The pouch cell of a mini quadcopter lies in a tub-shaped cover under the craft. Something has to hold it up against the bay's ceiling so that it does not rattle, yet give way as the cell ages.

- Cell: 16 x 41.5 mm, 6.5 mm thick, 7.7 g, with soft foil faces.
- Gap between the cell and the cover's flat floor: 1.4 mm when new.
- Allow for 0.5 mm of swelling.
- In a 1 m fall the cell presses down with about 25 N.
- The piece stays in the cover when the cell is renewed.
- 200,000 a year.

A rigid rib would either leave the cell loose or dent it once it swells, so the gap gets foam. A 2 mm sheet is squeezed to 1.4 mm with a new cell, which holds it firmly. After 0.5 mm of swelling 0.9 mm is left, still foam and not a hard stop.

The pad is 11 x 28 mm, smaller than the cell all round, so it bears on the flat of the pouch and not on its rounded edges. Over 308 mm² the 25 N of a fall come to 0.08 MPa, spread evenly on the foil.

Adhesive on one face keeps it in the cover. It is a plain rectangle with 1 mm corners, cut on a steel-rule die.

The part in FreeCAD (millimetres):

```python
"""Cell pad."""

import FreeCAD as App
import Part
from FreeCAD import Vector

CELL_PAD = (11, 28, 2)
PAD_R = 1


def pad(width, length, thickness):
    piece = Part.makeBox(width, length, thickness, Vector(-width / 2, -length / 2, 0))
    corners = [
        e for e in piece.Edges
        if abs(e.BoundBox.ZLength - thickness) < 0.01
        and e.BoundBox.XLength < 0.01
        and e.BoundBox.YLength < 0.01
    ]
    return piece.makeFillet(PAD_R, corners)


result = pad(*CELL_PAD)
Part.show(result)
```
